- Cushions the end of travel in a prosthetic ankle, one pad for each direction. Four a year.
- Datum: the hinge axis, with the fork above it.
- The pad is bonded into the fork's flat roof, on a seat 18 mm above the axis. The roof is free from 10 mm out to the fork's face at 24 mm, and 28 mm wide between the cheeks. A shallow rebate will be cut to the pad's outline.
- At the end of free travel, a flat aluminium face 24.6 mm wide arrives parallel to the roof, 10 mm above the axis.
- Within a further 4° the pad must build up about 70 N m and take about 2.4 J. Metal meets metal after that.
- Sweat and room temperature; repeated at walking pace.

The seat and the arriving face leave 8 mm between them, so the pad is 8 mm thick and is touched just as free travel ends.

It covers 12 × 26 mm, from 12 mm off the axis out to the fork's face. Its centre is then 18 mm out, and 70 N m becomes 3.9 kN, or about 13 MPa over the pad. In 4° the outer edge is squeezed by 24 × sin 4° = 1.7 mm, a fifth of the thickness. That combination of pressure and squeeze calls for a hard rubber: polyurethane of 95 Shore A. The energy is half of 70 N m × 0.07 rad, about 2.4 J.

A plain flat shape can be cut from sheet, which suits four pieces a year. The two inner corners have a 4 mm radius, so a small end mill can cut the matching rebate. The stiffness is an estimate and should be measured on the first pair.

The part in CadQuery (millimetres):

```python
"""Stop pad. Squeezed by a fifth, it bears some 70 N m: all that the muscles can press onto a stop.

x counts from the hinge axis; z = 0 is the face that is struck, 10 mm above that axis, and z = 8 is bonded to the seat.
"""

import cadquery as cq

BLOCK = 48
PAD_FROM = 12
PAD_W = 26
PAD_T = 8
PAD_R = 4

result = (
    cq.Workplane("XY", origin=(PAD_FROM, 0, 0))
    .box(BLOCK / 2 - PAD_FROM, PAD_W, PAD_T, centered=(False, True, False))
    .edges("|Z and <X")
    .fillet(PAD_R)
)
```
